- Holds a live busbar off an earthed rail: 415 V, 8 kV impulse, indoors. Twelve per chamber, 12,000 a year.
- Datum: the rail's flat crown, 46 wide, on the insulator's axis. The busbar's rear face lies 40 in front of it.
- An M8 screw at each end, tightened to 17 N·m, goes into a brass insert: hexagon 17 across flats, 17 long, with a neck of 13 from 8 to 12 deep.
- The rail's screw is turned from behind, so the insulator must be held meanwhile.
- Neighbours stand 75 away, axis to axis. An earth bar passes 25 from the axis, over the first 10 from the rail.
- In a 36 kA short circuit I estimate 2.8 kN sideways and 162 N·m at the foot; to be tested.

The short circuit tries to tip the insulator off its rail, so it is short and stout. An M8 screw at 17 N·m clamps with about 17 / (0.2 x 0.008) = 10.6 kN. On a face 40 across that holds 10.6 x 20 = 212 N·m, against 162; a face of 30 would tip at 159.

The body is BMC, a glass-filled polyester that insulates and stays stiff when warm. At the foot, where the insert leaves a ring of resin, bending gives about 27 MPa. Between the two inserts 6 of solid resin remains, 1.3 kV/mm at 8 kV. The path over the surface is 42.

At 12,000 a year a compression mould pays. It parts at mid-height: each half is a cone that widens from 40 to 44, and the band between has 1° of draft, so both halves release. The band is an octagon, 46 across flats, for the spanner that holds it. The resin flows into the inserts' necks, which stops them pulling out, and their flats stop them turning.

The model, in CadQuery:

```python
"""Insulator. Two cones and an octagonal band for the spanner, parted at z = 0."""

import math
import cadquery as cq

INSULATOR_HIGH, INSULATOR_FLATS, INSULATOR_BAND = 40, 46, 12  # short and stout, for the force of a short circuit
INSULATOR_FACE, INSULATOR_ROOT = 40, 44
DRAFT = 1
INSERT_FLATS, INSERT_LENGTH = 17, 17
INSERT_NECK, INSERT_NECK_AT, INSERT_NECK_WIDE = 13, 8, 4  # anchors it in the resin
HEXAGON_CHAMFER = 30  # degrees


def hexagon(flats, high):
    """A hexagon on z = 0 with its corners turned off at the top."""
    outside = flats * 0.6
    drop = (outside - flats / 2) * math.tan(math.radians(HEXAGON_CHAMFER))
    turned = (
        cq.Workplane("XZ")
        .polyline([(0, 0), (outside, 0), (outside, high - drop), (flats / 2, high), (0, high)])
        .close()
        .revolve(360, (0, 0), (0, 1))
    )
    return cq.Workplane("XY").polygon(6, flats / math.cos(math.pi / 6)).extrude(high).intersect(turned)


def insert_blank():
    """The insert's outside: a hexagon against turning, with a neck against pulling out."""
    neck = (
        cq.Workplane("XY", origin=(0, 0, INSERT_NECK_AT))
        .circle(INSERT_FLATS)
        .circle(INSERT_NECK / 2)
        .extrude(INSERT_NECK_WIDE)
    )
    return hexagon(INSERT_FLATS, INSERT_LENGTH).cut(neck)


cone = (
    cq.Workplane("XZ")
    .polyline([
        (0, -INSULATOR_HIGH / 2),
        (INSULATOR_FACE / 2, -INSULATOR_HIGH / 2),
        (INSULATOR_ROOT / 2, -INSULATOR_BAND / 2),
        (0, -INSULATOR_BAND / 2),
    ])
    .close()
    .revolve(360, (0, 0), (0, 1))
)
band = (
    cq.Workplane("XY")
    .transformed(rotate=(0, 0, 22.5))
    .polygon(8, INSULATOR_FLATS / math.cos(math.pi / 8))
    .extrude(-INSULATOR_BAND / 2, taper=DRAFT)
)
insulator = (
    cone.union(band)
    .cut(insert_blank().translate((0, 0, -INSULATOR_HIGH / 2)))
    .mirror("XY", union=True)
)

result = insulator
```
